- Carries the four road rollers of one rubber track and joins them to the machine's frame. Two per machine, 400 a year.
- Datum: x to the rear from the crankshaft, heights from the ground, widths from the track's middle.
- Roller axles at x -390, -115, 160 and 435, height 95. Each axle with its spacers and shims is 146 long and is held by an M12 bolt at each end. Rollers are 130 in diameter and 128 wide over their rims.
- Frame feet, 54 × 60, are welded on top at x -363 and 458, height 168, centred 66 inboard. A tensioner and two small brackets are also welded on top.
- A 12 mm idler disc of radius 88, at height 190.5, comes back to x -503 + 40. A 12 mm sprocket with a tip radius of 119.5 turns at x 590, height 195.
- The lower run's inner face is at height 30, with guide horns 20 high.
- Load: 2.8 kN on any one roller, shock included.
- Mud and stones.

Each axle needs support at both ends, so the beam is a channel that straddles the rollers. It is laser-cut from 4 mm S235 and folded twice. The flanges stand 146 mm apart inside, and the web clears the rollers by 4 mm.

The flanges are 77 mm deep between axles and come down in 32 mm lobes round the 13 mm bolt holes. The scallops between them let mud fall out. With 2.8 kN in the middle of the 821 mm between the feet, the bending moment is 575 N m. The 77 mm section has a modulus of 12,500 mm³, so the bending stress is 46 MPa. The feet stand 66 mm off the middle, so the load also twists the channel; that is to be tested.

The web runs from x -392 to 480, where idler and sprocket would strike it. A slot 24 mm wide and 32 mm deep in each end gives them room and leaves the flanges whole. All holes are cut in the flat. The long edges are broken by 0.3 mm with a flap wheel before powder coating.

CAD program (CadQuery, mm):

```python
"""Track beam.

x runs to the rear from the crankshaft, y = 0 is the track's middle, and z = 0 is the beam's top face, 168 above the ground.
"""

import math

import cadquery as cq

EDGE_BREAK = 0.3  # cut edges that a hand meets, on pieces too long for the tumbler: broken with a flap wheel before coating
TRACK_W = 180
CARCASS = 16
LUG_H = 14
ROLLER_FRONT, ROLLER_PITCH, ROLLER_D = -390, 275, 130
ROLLER_XS = [ROLLER_FRONT + k * ROLLER_PITCH for k in range(4)]
ROLLER_Z = CARCASS + LUG_H + ROLLER_D / 2
ROLLER_L = 132
SPACER_L = 6
AXLE_SHIM = 1
ROLLER_END = ROLLER_L / 2 + SPACER_L
BEAM_T, BEAM_TOP, BEAM_FRONT, BEAM_REAR = 4, 168, -392, 480
BEAM_IN = ROLLER_END + AXLE_SHIM
LOBE_R, SCALLOP_H, FLANGE_CORNER_R = 32, 28, 10
CLEAR = {3: 3.2, 5: 5.5, 6: 6.6, 8: 9, 10: 11, 12: 13}


def bar(width, top, r):
    """A long bar under the given height, with its two upper edges rounded."""
    bottom = ROLLER_Z - BEAM_TOP - 2 * LOBE_R
    return (
        cq.Workplane("XY", origin=(0, 0, bottom))
        .box(2 * (BEAM_REAR + 10), width, top - bottom, centered=(True, True, False))
        .edges("|X and >Z")
        .fillet(r)
    )


def track_beam_blank():
    """A channel over the road rollers; its flanges come down in a lobe at each axle."""
    half, low = BEAM_IN + BEAM_T, ROLLER_Z - BEAM_TOP
    channel = bar(2 * half, 0, 2 * BEAM_T).cut(bar(2 * BEAM_IN, -BEAM_T, BEAM_T))

    def on_lobe(x, angle):
        a = math.radians(angle)
        return (x + LOBE_R * math.cos(a), low + LOBE_R * math.sin(a))

    starts, ends = [140, 235, 235, 235], [305, 305, 305, 325]
    lobes = list(zip(ROLLER_XS, starts, ends))
    flange = cq.Sketch()
    for k, (x, a, b) in enumerate(lobes):
        flange = flange.arc(on_lobe(x, a), on_lobe(x, (a + b) / 2), on_lobe(x, b))
        if k < len(lobes) - 1:
            p, q = on_lobe(x, b), on_lobe(*lobes[k + 1][:2])
            flange = flange.arc(p, ((p[0] + q[0]) / 2, low - LOBE_R + SCALLOP_H), q)
    outline = [
        on_lobe(ROLLER_XS[-1], ends[-1]),
        (BEAM_REAR, low + 10),
        (BEAM_REAR, 5),
        (BEAM_FRONT, 5),
        (BEAM_FRONT, -28),
        on_lobe(ROLLER_XS[0], starts[0]),
    ]
    for p, q in zip(outline, outline[1:]):
        flange = flange.segment(p, q)
    flange = (
        flange.assemble()
        .vertices("not >Y")
        .fillet(FLANGE_CORNER_R)
        .reset()
        .push([(x, low) for x in ROLLER_XS])
        .circle(CLEAR[12] / 2, mode="s")
        .reset()
    )
    flanges = cq.Workplane("XZ").placeSketch(flange).extrude(TRACK_W, both=True)

    # room for idler and sprocket
    slots = (
        cq.Workplane("XY")
        .pushPoints([(BEAM_FRONT, 0), (BEAM_REAR, 0)])
        .slot2D(64, 24)
        .extrude(-BEAM_T)
    )
    return channel.intersect(flanges).cut(slots)


def is_cut_edge(edge):
    """True along the sheet's outline: not through its thickness, round an axle hole or along a bend."""
    through = abs(edge.Length() - BEAM_T) < 0.02
    bend = edge.Length() > BEAM_REAR - BEAM_FRONT - 1
    return not (through or bend or edge.IsClosed())


result = track_beam_blank().edges().filter(is_cut_edge).chamfer(EDGE_BREAK)
```
